Twenty narrow circuit boards stand round a rotating drum, each on its own flat. Something has to hold their long edges down at each of the twenty corners.

From the drum's axis, the boards' outer edges at a corner lie at 40.05 mm radius, with a gap of 0.54 mm between them. The drum's corner is at 39.3 mm and has an M1.6 thread. At that height each board edge has a round notch, 2.4 mm across, to let a screw pass. A pan-head M1.6 screw has a head 3.2 mm wide and 1.3 mm high. During assembly the drum passes through a ring of 42 mm radius. A board weighs less than 2 g and is jerked sideways at 55 m/s². We use 16,000 of these a year.

The load is tiny: 2 g at 55 m/s² is 0.11 N. Height is what matters. From 40.05 mm, a 1.3 mm screw head leaves about 0.65 mm below the 42 mm ring, so the clip is 0.4 mm thick and keeps roughly 0.25 mm clear.

It is a flat rectangle of 3.8 x 8.4 mm with one 1.8 mm hole. The width laps each board by 1.6 mm and supports the whole screw head. The length leaves 3 mm of contact above and below the notch. The drum's corner lies about 0.8 mm behind the clip, so the screw pulls the clip onto both boards' edges and never onto the drum. The clip hardly springs: the boards fall away by 9° on each side of those edges, and the 3.2 mm head reaches past the 2.4 mm notches and clamps it straight onto them. So thread lock has to keep the screw from turning. Phosphor bronze blanks cleanly and does not rust.

At 16,000 a year, a compound die cuts hole and outline in one stroke. The corners are rounded to 0.6 mm.

The part in build123d (millimetres):

```python
"""Board clip. Origin: middle of the face that lies on the boards, 40.05 from the drum's axis; z points outward, y along that axis."""

import math
from collections import namedtuple
from build123d import *

Z = Vector(0, 0, 1)
CUT = Mode.SUBTRACT
PITCH = {1.6: 0.35, 2: 0.4, 2.5: 0.45, 3: 0.5, 4: 0.7, 6: 1}
CLEAR = {1.6: 1.8, 2: 2.2, 2.5: 2.7, 3: 3.4, 4: 4.5}
RUN_OUT = 3  # pitches drilled below a blind thread
REAM_OUT = 0.5  # drilled below a blind reamed hole
REAM_STOCK = 0.2
POINT = 0.5 / math.tan(math.radians(59))  # a drill's point, in diameters
Holes = namedtuple("Holes", "spots d depth kind blind sink", defaults=("drill", False, 0))


def along(direction, points):
    return [(Vector(p), Vector(direction)) for p in points]


def up(z, points):
    return along(Z, [(*p, z) for p in points])


def core_of(holes):
    """Diameter and depth of the drill that goes first."""
    if holes.kind == "tap":
        return holes.d - PITCH[holes.d], holes.depth + RUN_OUT * PITCH[holes.d] * holes.blind
    if holes.kind == "ream":
        return round(20 * (holes.d - REAM_STOCK)) / 20, holes.depth + REAM_OUT * holes.blind
    return holes.d, holes.depth


def drill(*groups):
    """Cuts holes in the piece that is being built. A blind hole ends in the drill's point."""
    for holes in groups:
        core, deep = core_of(holes)
        r, lead = holes.d / 2, 0.3
        wall = [(holes.sink / 2, -lead), (holes.sink / 2, 0), (r, holes.sink / 2 - r)] if holes.sink else [(r, -lead)]
        step = [(core / 2, holes.depth), (core / 2, deep)] if deep > holes.depth else []
        tip = deep + POINT * core * (holes.blind and holes.kind != "flat")
        tool = Solid.revolve(section([(0, -lead), *wall, (r, holes.depth), *step, (0, tip)]).face(), 360, Axis.Z)
        with Locations(*[Plane(at, z_dir=into) for at, into in holes.spots]):
            add(tool, mode=CUT)


def outline(corners):
    """A sketch through (x, y) or (x, y, corner radius)."""
    area = sum(a[0] * b[1] - b[0] * a[1] for a, b in zip(corners, [*corners[1:], corners[0]]))
    with BuildSketch() as sketch:
        Polygon(*[c[:2] for c in (corners if area > 0 else corners[::-1])], align=None)
        for x, y, radius in (c for c in corners if len(c) == 3):
            fillet(sketch.vertices().sort_by_distance((x, y, 0))[0], radius)
    return sketch.sketch


def chamfered(profile):
    """The points of a turned profile, in which (r, z, c) is a corner broken by c."""
    points = []
    for before, here, after in zip([profile[-1], *profile], profile, [*profile[1:], profile[0]]):
        if len(here) == 2:
            points.append(here)
            continue
        for other in (before, after):
            share = here[2] / math.dist(here[:2], other[:2])
            points.append((here[0] + (other[0] - here[0]) * share, here[1] + (other[1] - here[1]) * share))
    return points


def section(profile):
    """Half the section of a round piece about z."""
    return Plane.XZ * outline(chamfered(profile))


def rectangle(x0, x1, y0, y1, *radius):
    return [(x0, y0, *radius), (x1, y0, *radius), (x1, y1, *radius), (x0, y1, *radius)]


def raise_from(sketch, z0, z1, mode=Mode.ADD):
    """Extrudes a sketch in x and y from z0 to z1."""
    extrude(Pos(0, 0, z0) * sketch, z1 - z0, dir=Z, mode=mode)


CLIP = (3.8, 8.4, 0.4)
CLIP_CORNER = 0.6

with BuildPart() as clip:
    raise_from(outline(rectangle(-CLIP[0] / 2, CLIP[0] / 2, -CLIP[1] / 2, CLIP[1] / 2, CLIP_CORNER)), 0, CLIP[2])
    drill(Holes(up(0, [(0, 0)]), CLEAR[1.6], CLIP[2]))

result = clip.part
```
